This piece holds the wrist's pitch servo on the end of the forearm tube.

Datum: the pitch axis, which lies level across the arm. The tube is 25 mm square and ends 50 mm behind it; you may cover its last 50 mm. An M3 bolt crosses the tube 63 mm behind the axis, 5 mm below centre, with its head kept nearly flush. The servo is 34 mm wide across the arm and 28.5 mm high, and its tail is 35.25 mm behind the axis. It has M2.5 threads in both side faces, 32 mm behind the axis and 11 mm above and below, and in its top, 28 mm behind and 6 mm right.

A bracket straddles the servo from 19 mm each side and swings 100° up and down. Anything wider than that must stay 26 mm behind the axis. A cable with a 12 mm plug leaves the tube and must exit below. Peak torque 4.1 N m. Forty a year.

The piece changes from a square socket to a fork within 15 mm and has to let a cable turn down between them. Laser-sintered PA12 does that in one light piece.

The socket is 50 mm long with walls of 2.8 mm and 0.2 mm play each side of the tube. The bolt's head sits in a 1 mm recess. Ahead of the tube a 20 mm square chamber leads the cable to a 13.5 mm hole in the underside, and a 2 mm wall, 1.5 mm where the hole cuts into it, closes it off behind the servo's tail.

Two cheeks, 2.9 mm thick, hold the servo's sides with two screws each. They end 26.25 mm behind the axis, just out of the bracket's way. If these four screws took the whole 4.1 N m, each would carry 93 N, or 13 MPa on the nylon. A thin tongue over the top adds a fifth screw; it lies between the bracket's sides, so it can reach further forward.

CAD program (FreeCAD, mm):

```python
"""Wrist sleeve. The pitch axis lies at x = 475, z = 0; x runs forward along the arm, y to the left and z up."""

import FreeCAD as App
import Part
from FreeCAD import Vector

SIDES = (-1, 1)
CLEAR = {2: 2.2, 2.5: 2.7, 3: 3.4, 4: 4.5, 5: 5.5, 6: 6.6, 8: 9, 10: 10.5}  # clearance hole for each thread
COUNTERBORE = {2: 4.4, 3: 6, 5: 9.5}  # for socket heads
PRINT_PLAY = 0.2  # a side, round what a printed piece holds
WRIST_SERVO = {"tail": 35.25, "width": 28.5, "depth": 34, "stations": (-4, -28), "rows": 6}
FACE_HOLE = (-32, 11)
TUBE = 25
FOREARM = 475
FORE_TUBE = (60, 425)
SLEEVE_L = 40
SLEEVE_WALL = 3
COVER_HALF = WRIST_SERVO["width"] / 2 + 2

# Each hole has a point and the direction out of the work
SLEEVE_HALF = TUBE / 2 + SLEEVE_WALL
SLEEVE_BOLT = (Vector(FORE_TUBE[1] - 13, 1 - SLEEVE_HALF, -5), Vector(0, -1, 0))  # at the wrist; its head is sunk
PITCH_SERVO_SCREWS = [
    (Vector(FOREARM + FACE_HOLE[0], side * (WRIST_SERVO["depth"] / 2 + SLEEVE_WALL), z), Vector(0, side, 0))
    for side in SIDES
    for z in (-FACE_HOLE[1], FACE_HOLE[1])
]
TONGUE_SCREWS = [(Vector(FOREARM + WRIST_SERVO["stations"][1], -WRIST_SERVO["rows"], COVER_HALF), Vector(0, 0, 1))]


def block(xs, ys, zs):
    return Part.makeBox(xs[1] - xs[0], ys[1] - ys[0], zs[1] - zs[0], Vector(xs[0], ys[0], zs[0]))


def rounded(box, radius, axis):
    """Rounds the edges of a box that run along the axis."""
    edges = [e for e in box.Edges if abs(e.tangentAt(e.FirstParameter).dot(axis)) > 0.99]
    return box.makeFillet(radius, edges)


def drill(places, d, depth):
    """Holes from each place into the work; a negative depth counterbores above it."""
    sense = -1 if depth > 0 else 1
    return [Part.makeCylinder(d / 2, abs(depth), point, way * sense) for point, way in places]


def both(size):
    return -size, size


tail, wide, high = FOREARM - WRIST_SERVO["tail"], WRIST_SERVO["depth"] / 2, WRIST_SERVO["width"] / 2 + 2
start, end, out = FORE_TUBE[1] - SLEEVE_L - 10, FORE_TUBE[1], wide + SLEEVE_WALL

sleeve = rounded(block((start, end + 1), both(SLEEVE_HALF), both(SLEEVE_HALF)), 1, Vector(1, 0, 0))
corners = [
    (end - 4, -SLEEVE_HALF + 1),
    (end + 4, -out),
    (tail + 9, -out),
    (tail + 9, out),
    (end + 4, out),
    (end - 4, SLEEVE_HALF - 1),
]
points = [Vector(x, y, -high) for x, y in corners]
flare = Part.Face(Part.makePolygon(points + points[:1])).extrude(Vector(0, 0, 2 * high))
sleeve = sleeve.fuse(flare).removeSplitter()
sleeve = sleeve.cut(block((tail, FOREARM), both(wide + 0.1), both(high)))  # two cheeks hold the servo
tongue = block((tail - 2, tail + 22), (-wide, 0), (WRIST_SERVO["width"] / 2 + 0.1, high))
sleeve = sleeve.fuse(rounded(tongue, 1, Vector(0, 0, 1))).removeSplitter()  # and a tongue

cuts = [block((start, end), both(TUBE / 2 + PRINT_PLAY), both(TUBE / 2 + PRINT_PLAY))]
cuts += drill([SLEEVE_BOLT], CLEAR[3], 2 * SLEEVE_HALF)
cuts += drill([SLEEVE_BOLT], COUNTERBORE[3] + 2 * PRINT_PLAY, -1)
cuts.append(block((end, tail - 2), both(10), both(10)))  # cable way
cuts += drill([(Vector(end + 6.5, 0, -high), Vector(0, 0, -1))], 13.5, high)  # passes a servo plug
cuts += drill(PITCH_SERVO_SCREWS + TONGUE_SCREWS, CLEAR[2.5], SLEEVE_WALL)
for tool in cuts:
    sleeve = sleeve.cut(tool)

result = sleeve.removeSplitter()
Part.show(result)
```
